The cap links three turning parts of a drone motor: shaft, magnet ring and propeller. Heights are from the motor's mounting face.

- Shaft: 6.53 mm seat above an 8 mm collar that ends at 27.5 mm.
- Magnet ring: steel, 50 mm outside. Its top is at 26 mm, with a 46.8 H7 seat going down to 23.5 mm.
- Propeller: its hub, 21 mm across, rests at 36 mm. Two 3 mm pins, 8 mm long, drive it at 6.5 mm either side of the axis and stand 4 mm proud.
- Windings: fixed, up to 26.5 mm high and 20 mm out; the rotor can drop 0.3 mm.

Peak torque is 1.6 N m, down to −20 °C. Hot air must leave upward. The need is 12,000 a year.

Everything here must run true, so the cap is turned from 6061-T6 bar, and the vents and pin holes are milled.

The spigot for the ring is 46.89 js7. In the 46.8 H7 seat it is at least 0.05 mm tight. Aluminium shrinks more than steel, which costs 0.02 mm at −20 °C, so 0.03 mm stays. The bore is 6.5 mm, a press on the shaft.

The disc runs from 27.5 to 30 mm, which keeps 0.7 mm over the windings at the rotor's lowest. Six vents leave spokes 4 mm wide and 2.5 mm thick; 1.6 N m bends them with only about 14 MPa. A 20 mm boss rises to the propeller's seat at 36 mm. Its depth gives the shaft a bore 8.5 mm long, and room for pin holes 4.5 mm deep.

CAD program (FreeCAD, mm):

```python
"""Rotor cap."""

import math

import FreeCAD as App
import Part
from FreeCAD import Vector

STATOR_Z = 9.5
STATOR_H = 14
RING_D = 50
RING_TOP = 26
RING_SEAT_D = 46.8
CAP_UNDER, CAP_TOP, CAP_SPIGOT_BORE, CAP_BEVEL, SEAT_D, SEAT_Z = 27.5, 30, 44.4, 1.5, 20, 36
VENTS, VENT_IN, VENT_OUT, SPOKE_W, VENT_R = 6, 12.5, 21, 4, 2.2
SHAFT_SEAT_D = 6.5
RING_PRESS = 0.09
PIN_D = 3
PIN_AT = 6.5
PIN_HOLE = 4.5


def polar(length, angle):
    return length * math.cos(math.radians(angle)), length * math.sin(math.radians(angle))


def outline(points):
    """A closed face through points; they are (radius, height) of a turned piece."""
    corners = [Vector(r, 0, z) for r, z in points]
    return Part.Face(Part.makePolygon(corners + corners[:1]))


MAGNET_TOP, CAP_SPIGOT_D = STATOR_Z + STATOR_H, RING_SEAT_D + RING_PRESS
CAP_PROFILE = [(SHAFT_SEAT_D / 2, CAP_UNDER + 0.3), (SHAFT_SEAT_D / 2 + 0.3, CAP_UNDER),
               (CAP_SPIGOT_BORE / 2, CAP_UNDER), (CAP_SPIGOT_BORE / 2, MAGNET_TOP), (CAP_SPIGOT_D / 2 - 0.4, MAGNET_TOP), (CAP_SPIGOT_D / 2, MAGNET_TOP + 0.4),
               (CAP_SPIGOT_D / 2, RING_TOP), (RING_D / 2, RING_TOP), (RING_D / 2, CAP_TOP - CAP_BEVEL), (RING_D / 2 - CAP_BEVEL, CAP_TOP),
               (SEAT_D / 2 + CAP_BEVEL, CAP_TOP), (SEAT_D / 2, CAP_TOP + CAP_BEVEL), (SEAT_D / 2, SEAT_Z), (SHAFT_SEAT_D / 2, SEAT_Z)]


def cap_vent():
    """One window between two spokes."""
    # half the angle that the window spans at its inner and outer radius
    half_in, half_out = [180 / VENTS - math.degrees(math.asin(SPOKE_W / 2 / r)) for r in (VENT_IN, VENT_OUT)]
    in_low, in_mid, in_high = [Vector(*polar(VENT_IN, a), CAP_UNDER) for a in (-half_in, 0, half_in)]
    out_low, out_mid, out_high = [Vector(*polar(VENT_OUT, a), CAP_UNDER) for a in (-half_out, 0, half_out)]
    wire = Part.Wire([
        Part.makeLine(in_low, out_low),
        Part.Arc(out_low, out_mid, out_high).toShape(),
        Part.makeLine(out_high, in_high),
        Part.Arc(in_high, in_mid, in_low).toShape(),
    ])
    vent = Part.Face(wire).extrude(Vector(0, 0, CAP_TOP - CAP_UNDER))
    middle = (CAP_UNDER + CAP_TOP) / 2
    upright = [e for e in vent.Edges if abs(e.CenterOfMass.z - middle) < 0.01]
    return vent.makeFillet(VENT_R, upright)


cap = outline(CAP_PROFILE).revolve(Vector(0, 0, 0), Vector(0, 0, 1), 360)

vent = cap_vent()
for i in range(VENTS):
    cap = cap.cut(vent.rotated(Vector(0, 0, 0), Vector(0, 0, 1), i * 360 / VENTS))

for x in (-PIN_AT, PIN_AT):
    depth = PIN_HOLE + 0.5
    cap = cap.cut(Part.makeCylinder(PIN_D / 2 - 0.1, depth, Vector(x, 0, SEAT_Z - depth)))
    cap = cap.cut(Part.makeCylinder(PIN_D / 2, PIN_HOLE, Vector(x, 0, SEAT_Z - PIN_HOLE)))

result = cap
Part.show(result)
```
